At the knuckle of a robot finger one small part lets the finger swing 20 degrees each way and bend 86. Datum: the bending axis, y to the back of the hand, z along the finger. For the swing it turns about y in a plain bush of 6.02 mm bore, from y 4.5 to 12.5, kept by a 9 mm washer and a 2.2 mm tapping screw from the back. For the bend, the finger's two cheeks, 8.6 mm apart, carry a 2 mm pin along the datum axis. A link 3.04 mm thick with 5.2 mm eyes turns on another 2 mm pin at y -6, z -1.1, and that pin must stay fixed here. The finger's drive presses up to 70 N on the bending pin, square to the swing axis. Quantity: 600 a year.

The load is small and the shape fiddly, so it is printed solid in ABS. It is printed on its side, so that the post lies along the layers: 70 N acting 4.4 mm from its root gives 70 x 4.4 / 21 = 15 MPa.

A printed post isn't round enough for a bush, so it is milled to 5.98 mm. It runs from y 4.4 to 12.6, 0.1 mm past the bush at each end, and the washer clamps the post and not the joint. The screw's pilot hole runs down its middle.

The body is 8 mm wide, 0.3 clear of each cheek. A 3.6 mm slot takes the link. The bending pin's hole is reamed to 2.03 mm to turn freely, the link pin's to 1.98 to hold it.

The part in CadQuery (millimetres):

```python
"""Gimbal."""

import math

import cadquery as cq

TIGHT = 0.02  # on the diameter of a reamed or bored press fit
TAP_PILOT = 1.85
FAR = 120  # a cut that runs right out of a piece
FRAME_Y = 4.5
FRAME_T = 8
POST_D = 5.98
POST_PLAY = 0.1
LINK_A = (-6, -1.1)
CORE_W = 8
SLOT_W = 3.6
PIN_D, PIN_RUN, LOBE_D = 2, 2.03, 5.2
PIN_HOLE = PIN_D - TIGHT

FRAME_BACK = FRAME_Y + FRAME_T

top, half = FRAME_Y - POST_PLAY, CORE_W / 2

core = cq.Workplane("XY").box(CORE_W, top, 6.4, centered=(True, False, True))
knuckle = cq.Workplane("YZ").circle(6.4 / 2).extrude(half, both=True)
link = (
    cq.Workplane("YZ")
    .center(LINK_A[0] / 2, LINK_A[1] / 2)
    .slot2D(math.hypot(*LINK_A) + LOBE_D, LOBE_D, math.degrees(math.atan2(LINK_A[1], LINK_A[0])))
    .extrude(half, both=True)
)
slot = cq.Workplane("XY", origin=(0, -FAR, 0)).box(
    SLOT_W, FAR - 2.6, 2 * FAR, centered=(True, False, True)
)
relief = (
    cq.Workplane("YZ")
    .polyline([(-2.6, 2.2), (-1, 3.3), (-2.6, 3.3)])
    .close()
    .extrude(SLOT_W / 2, both=True)
)
post = (
    cq.Workplane("XZ", origin=(0, top, 0))
    .circle(POST_D / 2)
    .extrude(-(FRAME_BACK + POST_PLAY - top))
)
tap = cq.Workplane("XZ", origin=(0, 2.5, 0)).circle(TAP_PILOT / 2).extrude(-FAR)
pivot = cq.Workplane("YZ").circle(PIN_RUN / 2).extrude(CORE_W, both=True)
link_pin = cq.Workplane("YZ").moveTo(*LINK_A).circle(PIN_HOLE / 2).extrude(CORE_W, both=True)

result = (
    core.union(knuckle)
    .union(link)
    .cut(slot)
    .cut(relief)
    .union(post)
    .cut(tap)
    .cut(pivot)
    .cut(link_pin)
)
```
